Datum: the axis of a coupling stud; y up, z from the outer face of the shoe's housing toward the shoe.

- The part keeps a wearable seat's stud in the shoe fitting, snaps over it blind and lets go when a fabric tab is pulled up.
- Stud: enters toward +z, with a cone of 40 degrees half angle and a 10 mm head; behind the head a groove 6.5 mm across, at z = 3.4 to 6.4.
- Guides: ribs 18.4 mm apart from y = 0 to 18; floor at z = 3.4, keepers at z = 6.4.
- The housing's top wall, about y = 32.5 to 35, has a gap 18.4 mm wide.
- Spring: 4 mm across, on x = 0, 16 mm long at rest, pushing down from a fixed block at y = 24 to 26.4; 2 N at rest.
- Pull tab: webbing 20 mm wide and 1.2 mm thick, above the housing.
- Load: the device's leg, 1.8 kg, tugs along the stud with twice its weight, 36 N. Bending goes into other parts.
- 3,000 a year; dust and water.

The latch is a flat slide, 18 mm wide and 2.6 mm thick, with 0.2 mm of play on every side of its guide. Its lower edge has a notch of 7 mm radius, wider than the groove, so it settles on the stud at its crown. On the side that the stud comes from, the notch is ramped at the cone's own angle; the head needs only 1.75 mm of lift to pass. The lip that remains is 1.2 mm thick and sees about 3 MPa in shear at 36 N.

The spring lies in a window in the slide, so it stands only 1.25 mm above it. Two ears meet the top wall after 4 mm and end the pull. Above the housing the slide widens to 27 mm and carries a 4.5 mm round bar, on which the tab is sewn.

PA6-GF30 is moulded with the parting through the bar, so no slide is needed.

CAD program (FreeCAD, mm):

```python
"""Latch."""

import math
import FreeCAD as App
import Part
from FreeCAD import Vector

PLAY = 0.2
SHOE_GROOVE_D = 6.5
SHOE_CONE = 40
SHOE_CAP = [(-27, -17, 12), (27, -17, 12), (19, 35, 7), (-19, 35, 7)]
SHOE_CAP_WALL = 3.4
LATCH_W, LATCH_T, LATCH_LIFT, LATCH_TOP, LATCH_BAR = 18, 2.6, 4, 45.5, 4.5
LATCH_NOTCH_R = 7
LATCH_RAMP = 1.4
LATCH_SPRING = (0.4, 4, 12, 21, 16)
PULL_TAB = (20, 48, 20)


def tan(degrees):
    return math.tan(math.radians(degrees))


def outline(corners):
    """The face inside corners (u, v, radius)."""
    points = [Vector(u, v, 0) for u, v, _ in corners]
    arcs = []
    for k, point in enumerate(points):
        a = (point - points[k - 1]).normalize()
        b = (points[(k + 1) % len(points)] - point).normalize()
        turn = a.getAngle(b)
        r = corners[k][2]
        reach = r * math.tan(turn / 2)
        middle = point + (b - a).normalize() * (r * (1 / math.cos(turn / 2) - 1))
        arcs.append((point - a * reach, middle, point + b * reach))
    edges = []
    for arc, following in zip(arcs, arcs[1:] + arcs[:1]):
        if (arc[0] - arc[2]).Length > 1e-6:
            edges.append(Part.Arc(*arc).toShape())
        if (arc[2] - following[0]).Length > 1e-6:
            edges.append(Part.LineSegment(arc[2], following[0]).toShape())
    return Part.Face(Part.Wire(edges))


def latch_bar():
    """The pull tab is sewn round it."""
    length = PULL_TAB[0] + 3
    start = Vector(-length / 2, LATCH_TOP - 2.4, SHOE_CAP_WALL + PLAY + LATCH_T / 2)
    return Part.makeCylinder(LATCH_BAR / 2, length, start, Vector(1, 0, 0))


def latch_notch():
    """The flared notch, which meets the stud at its crown, and the ramp on the side that the stud comes from."""
    face, r = SHOE_CAP_WALL + PLAY, LATCH_NOTCH_R
    v = SHOE_GROOVE_D / 2 - r
    ramp = Part.makeCone(r + (LATCH_RAMP + 1) * tan(SHOE_CONE), r, LATCH_RAMP + 1, Vector(0, v, face - 1))
    notch = Part.makeCylinder(r, LATCH_T + 1 - LATCH_RAMP, Vector(0, v, face + LATCH_RAMP))
    return ramp.fuse(notch)


w, top, ear = LATCH_W / 2, SHOE_CAP[2][1], SHOE_CAP[2][1] - 2.5 - LATCH_LIFT
half = [(w, 1, 1), (w, ear - 4, 0), (w + 3, ear - 4, 0.5), (w + 3, ear, 0.5), (w, ear, 0), (w, top + 0.2, 0), (w + 4.5, top + 0.2, 1),
        (w + 4.5, LATCH_TOP, 1)]
bottom = SHOE_CAP_WALL + PLAY

latch = outline(half + [(-u, v, r) for u, v, r in half[::-1]]).extrude(Vector(0, 0, LATCH_T))
latch.translate(Vector(0, 0, bottom))
latch = latch.cut(Part.makeBox(4.6, LATCH_SPRING[4] + 2.8, LATCH_T, Vector(-2.3, 8, bottom)))
latch = latch.cut(Part.makeBox(PULL_TAB[0] + 1, 8, LATCH_T, Vector(-(PULL_TAB[0] + 1) / 2, LATCH_TOP - 6.4, bottom)))
latch = latch.cut(latch_notch())
latch = latch.fuse(latch_bar()).removeSplitter()

result = latch
Part.show(result)
```
